- Rolls round a fixed gear as a tether winder's head turns, and so drives a small reducer that moves the tether guide.
- Must turn twice, relative to the head, for each turn of the head.
- Fixed gear: module 1, 44 teeth, 20° pressure angle, 6 mm wide. Its lower face is the datum, z up.
- Reducer: a plain round 3 mm shaft that comes down from above to z 0, 33 mm from the fixed gear's axis.
- Room: a collar ends at z −0.6 below, and the head's plate begins at z 13.
- Up to 800 rpm relative to the head. The load is slight, as a belt behind the 100:1 reducer skips at 0.5 N m.
- In the open, splashed, without regular grease.
- 6 a year.

Two turns for one against 44 teeth means 22 teeth, and at module 1 the centres come to (44 + 22) / 2 = 33 mm, as asked. The torque is a few thousandths of a newton metre, so strength decides nothing. Rust does, hence 303 stainless, turned from bar and hobbed.

The teeth are 6 mm wide, the full width of the fixed gear, and 24 mm over the tips. They are cut with 0.1 mm of backlash, so the pair doesn't bind as it rolls round.

The shaft is plain, so the gear needs a clamp that fits below the head's plate. A hub of 11 mm rises above the teeth to z 12.5, leaving 0.5 mm to the plate. An M3 set screw enters it at z 9.5, clear of the teeth, with 4 mm of wall for its thread. The 3 mm bore is reamed, so that the gear runs true on so thin a shaft.

CAD program (build123d, mm):

```python
"""Planet gear."""

import math
from build123d import *

GEAR_BACKLASH = 0.1
PLANET_TEETH = 22
SUN_WIDE = 6
UP = (0, 0, 1)
CUT = Mode.SUBTRACT


def sin(angle):
    return math.sin(math.radians(angle))


def cos(angle):
    return math.cos(math.radians(angle))


def polar(r, angle):
    return r * cos(angle), r * sin(angle)


def facing(at, way=UP):
    """A place on a face; way points out of the metal, as a screw's head does."""
    return Plane(origin=at, z_dir=way).location


def half_section(points):
    """The face that is revolved about z, from corners (diameter, z) or (diameter, z, chamfer)."""
    spots, outline = [Vector(p[0] / 2, 0, p[1]) for p in points], []
    for k, p in enumerate(points):
        near = (spots[k - 1], spots[(k + 1) % len(spots)])
        outline += [spots[k] + (n - spots[k]).normalized() * p[2] for n in near] if len(p) > 2 else [spots[k]]
    return Face(Wire.make_polygon(outline))


def hole(places, d, depth):
    with Locations(*places):
        Cylinder(d / 2, depth, align=(Align.CENTER, Align.CENTER, Align.MAX), mode=CUT)


def gear_outline(module, teeth, tip_r, root_r, backlash, first=0):
    """Involute teeth of 20 degrees; first is the angle of one tooth's middle."""
    pitch_r = module * teeth / 2
    base_r = pitch_r * cos(20)

    def half(r):
        press = math.acos(min(base_r / r, 1))
        return math.degrees((math.pi * module / 2 - backlash) / (2 * pitch_r) + math.tan(math.radians(20)) - math.radians(20) - math.tan(press) + press)

    low, edges = max(base_r, root_r), []
    flank = (low, (low + tip_r) / 2, tip_r) if low - root_r > 0.2 else (root_r, (root_r + tip_r) / 2, tip_r)
    for k in range(teeth):
        mid, step = first + 360 * k / teeth, 360 / teeth
        for way in (-1, 1):
            edges.append(Edge.make_three_point_arc(*[polar(r, mid + way * half(r)) for r in flank]))
            if flank[0] > root_r:
                edges.append(Edge.make_line(polar(root_r, mid + way * half(low)), polar(low, mid + way * half(low))))
        edges.append(Edge.make_three_point_arc(*[polar(tip_r, mid + way * half(tip_r)) for way in (-1, 0, 1)]))
        edges.append(Edge.make_three_point_arc(*[polar(root_r, a) for a in (mid + half(flank[0]), mid + step / 2, mid + step - half(flank[0]))]))
    return Face(Wire(edges))


def cut_teeth(module, teeth, wide):
    with BuildSketch(mode=Mode.PRIVATE) as gaps:
        Circle(module * teeth)
        add(gear_outline(module, teeth, module * (teeth / 2 + 1), module * (teeth / 2 - 1.25), GEAR_BACKLASH), mode=CUT)
    extrude(gaps.sketch, wide, dir=UP, mode=CUT)


PLANET_GEAR = [(3, 0), (PLANET_TEETH + 2, 0), (PLANET_TEETH + 2, SUN_WIDE), (11, SUN_WIDE), (11, 12.5, 0.3), (3, 12.5)]
PLANET_SET_SCREW = facing((5.5, 0, 9.5), (1, 0, 0))

with BuildPart() as gear:
    revolve(half_section(PLANET_GEAR), Axis.Z)
    cut_teeth(1, PLANET_TEETH, SUN_WIDE)
    hole([PLANET_SET_SCREW], 3, 5.5)  # tapped M3

result = gear.part
```
